Fixed on top of a syrup pump's barrel, this part holds the head down for shipping and gives the fingers a hold while the head is unscrewed. Heights are from the neck's top. The neck is 21.8 mm outside and 19.6 mm inside, with a 22.6 mm bead whose 45° underside starts 6 mm down, and four notches, 2.4 mm wide and 2.2 mm deep. A soft plug inside must be held down at 1.8 mm below; a cap that must turn freely ends 8.7 mm below. The head's hub is 14.8 mm across with a two-start, 17.2 mm thread of 5 mm lead, freed in 270°. The head seats 1.8 mm above, and its two sprung ribs reach in to 19.8 mm diameter. The lock carries up to 160 N upwards and 1.7 N m; in use, 100 N comes down. Volume is 1,000,000 a year.

Everything here should draw straight from a simple mould, so I choose PP and shape the undercuts for it. The two thread segments cover 165° each; being under half a turn, each can be formed by a blade of one half and the core of the other. Their 15.2 mm crest overlaps the hub's thread by 1 mm a side.

Inside the skirt, a ramped bead of 21.8 mm snaps under the neck's bead. The 160 N spreads over roughly 24 mm², about 7 MPa. The 45° ramp also lets the bead strip from the core. Four keys, 2 mm wide, enter the notches and take the unlocking torque.

An inner rim reaches 1.8 mm into the neck and holds the plug. Two teeth on top, 2 mm high, overlap the head's ribs by 0.7 mm and keep it locked. The foot stays 0.5 mm above the cap, and 24 shallow flutes give grip.

CAD program (CadQuery, mm):

```python
"""Collar. Fluted skirt with a snap bead, keyed to the neck; the head screws into its top.
Z = 0 is the collar's top face, 1.8 mm above the neck's top; FLANGE_Z, BEAD_Z and the heights summed from them
are from the barrel's underside."""

from math import copysign, radians, tan
import cadquery as cq

LONG_DRAFT = 0.6
PLAY = 0.2  # a side, where pieces run in each other or must click home
FLANGE_Z = 100
FLANGE_T = 1.5
NECK_D, NECK_BORE, NECK_H = 21.8, 19.6, 10
BEAD, BEAD_Z = 0.4, 105.5  # the collar snaps under it; 45 degree backs let the collar strip from its core
KEYS, KEY_W, KEY_H = 4, 2, 2
COLLAR_D, COLLAR_TOP_D, COLLAR_H, COLLAR_FOOT_D, COLLAR_FOOT_H = 26.2, 25.4, 10, 27, 1.8
FLUTES, FLUTE_R, FLUTE_DEPTH = 24, 2, 0.35
COLLAR_T = 1.6
HUB_D = 14.8
LOCK_D, LOCK_LEAD, LOCK_CREST, LOCK_FLANK = 17.2, 5, 0.65, 25
COLLAR_ARC = 165
UNLOCK = 270
DETENT, DETENT_H, DETENT_TIP, DETENT_FLANK, DETENT_ANGLE = 0.7, 2, 0.5, 55, 10
RING_BORE = 21.6
FLANGE_TOP = FLANGE_Z + FLANGE_T
NECK_TOP = FLANGE_TOP + NECK_H
COLLAR_Z = NECK_TOP + PLAY + COLLAR_T
LOCK_BORE, LOCK_ROOT, WELL = HUB_D + 2 * PLAY, LOCK_D + 2 * PLAY, COLLAR_T + KEY_H


def profile(*points):
    """Half a section of a round piece, through corners (diameter, height) or (diameter, height, radius)."""
    corners = [(d / 2, z) for d, z, *_ in points]
    section = cq.Sketch().polygon(corners + corners[:1])
    for d, z, radius in (point for point in points if len(point) == 3):
        section = section.vertices(cq.selectors.NearestToPointSelector((d / 2, z, 0))).fillet(radius).reset()
    return cq.Workplane("XZ").placeSketch(section)


def taper(length, angle=LONG_DRAFT):
    """What a draft adds to a diameter over that length."""
    return 2 * length * tan(radians(angle))


def trapezoid(crest_d, root_d, crest, flank):
    """Section of a thread: so wide at its crest, with flanks at that angle."""
    half = crest / 2 + abs(root_d - crest_d) / 2 * tan(radians(flank))
    return profile((crest_d, -crest / 2), (root_d, -half), (root_d, half), (crest_d, crest / 2))


def helical(section, lead, angle, radius):
    """That section, wound right-handed from the X axis through the angle."""
    return section.sweep(cq.Wire.makeHelix(lead, lead * angle / 360, radius), isFrenet=True)


def tooth(tip_d, root_d):
    """Plan of one half of the detent, on the X axis."""
    flank = DETENT + PLAY
    knee, half = tip_d / 2 + copysign(flank, root_d - tip_d), DETENT_TIP / 2 + flank / tan(radians(DETENT_FLANK))
    side = [(tip_d / 2, DETENT_TIP / 2), (knee, half), (root_d / 2, half)]
    return cq.Workplane("XY").polyline(side + [(x, -y) for x, y in reversed(side)]).close()


def collar_start(section, radius):
    """That section along one start of the collar's thread, which ends level with the collar's top."""
    return (
        helical(section, LOCK_LEAD, COLLAR_ARC, radius)
        .rotate((0, 0, 0), (0, 0, 1), UNLOCK - COLLAR_ARC)
        .translate((0, 0, -LOCK_LEAD * COLLAR_ARC / 360))
    )


foot, bead = COLLAR_FOOT_H - COLLAR_H, BEAD_Z - COLLAR_Z
room = NECK_D + 2 * BEAD + 0.1

ridge = collar_start(
    trapezoid(LOCK_BORE, LOCK_ROOT + 0.4, LOCK_CREST, LOCK_FLANK), (LOCK_BORE + LOCK_ROOT + 0.4) / 4
).cut(cq.Workplane("XY").box(COLLAR_D, COLLAR_D, LOCK_LEAD, centered=(True, True, False)))

collar = profile(
    (NECK_D + 1, -COLLAR_H), (COLLAR_FOOT_D, -COLLAR_H), (COLLAR_FOOT_D - 0.1, foot - 0.5, 0.6), (COLLAR_D, foot),
    (COLLAR_TOP_D, 0, 0.6), (LOCK_ROOT, 0), (LOCK_ROOT + taper(WELL), -WELL), (NECK_BORE - 0.1, -WELL), (NECK_BORE, -COLLAR_T),
    (room - 0.2, -COLLAR_T), (room, bead + (room - NECK_D) / 2), (NECK_D, bead), (NECK_D, bead - 0.6),
).revolve(360, (0, 0, 0), (0, 1, 0))

# the detent's teeth
detent = tooth(RING_BORE - 2 * PLAY, LOCK_ROOT + 0.2).extrude(DETENT_H).rotate((0, 0, 0), (0, 0, 1), 90 + DETENT_ANGLE)
for angle in (0, 180):
    collar = collar.union(ridge.rotate((0, 0, 0), (0, 0, 1), angle))
    collar = collar.union(detent.rotate((0, 0, 0), (0, 0, 1), angle))

# keys
keys = (
    cq.Workplane("XY", origin=(0, 0, -COLLAR_T))
    .polarArray((NECK_BORE + room) / 4, 0, 360, KEYS)
    .rect((room - NECK_BORE) / 2 + 0.5, KEY_W)
    .extrude(-KEY_H)
)
collar = collar.union(keys)

# the bead is broken under each key
under_keys = cq.Workplane("XY", origin=(0, 0, bead + 1))
breaks = (
    under_keys.polarArray(room / 2, 0, 360, KEYS)
    .rect(KEY_W, KEY_W + 2 * PLAY)
    .extrude(-COLLAR_H)
    .intersect(cq.Workplane("XY", origin=(0, 0, bead + 1)).circle(room / 2 - 0.05).extrude(-COLLAR_H))
)
collar = collar.cut(breaks)

flute = cq.Solid.makeCone(FLUTE_R, FLUTE_R + (COLLAR_D - COLLAR_TOP_D) / 2, -foot)
flutes = (
    cq.Workplane("XY", origin=(0, 0, foot))
    .polarArray(COLLAR_D / 2 + FLUTE_R - FLUTE_DEPTH, 180 / FLUTES, 360, FLUTES)
    .eachpoint(lambda loc: flute.moved(loc), useLocalCoordinates=True)
)
collar = collar.cut(flutes)

result = collar
```
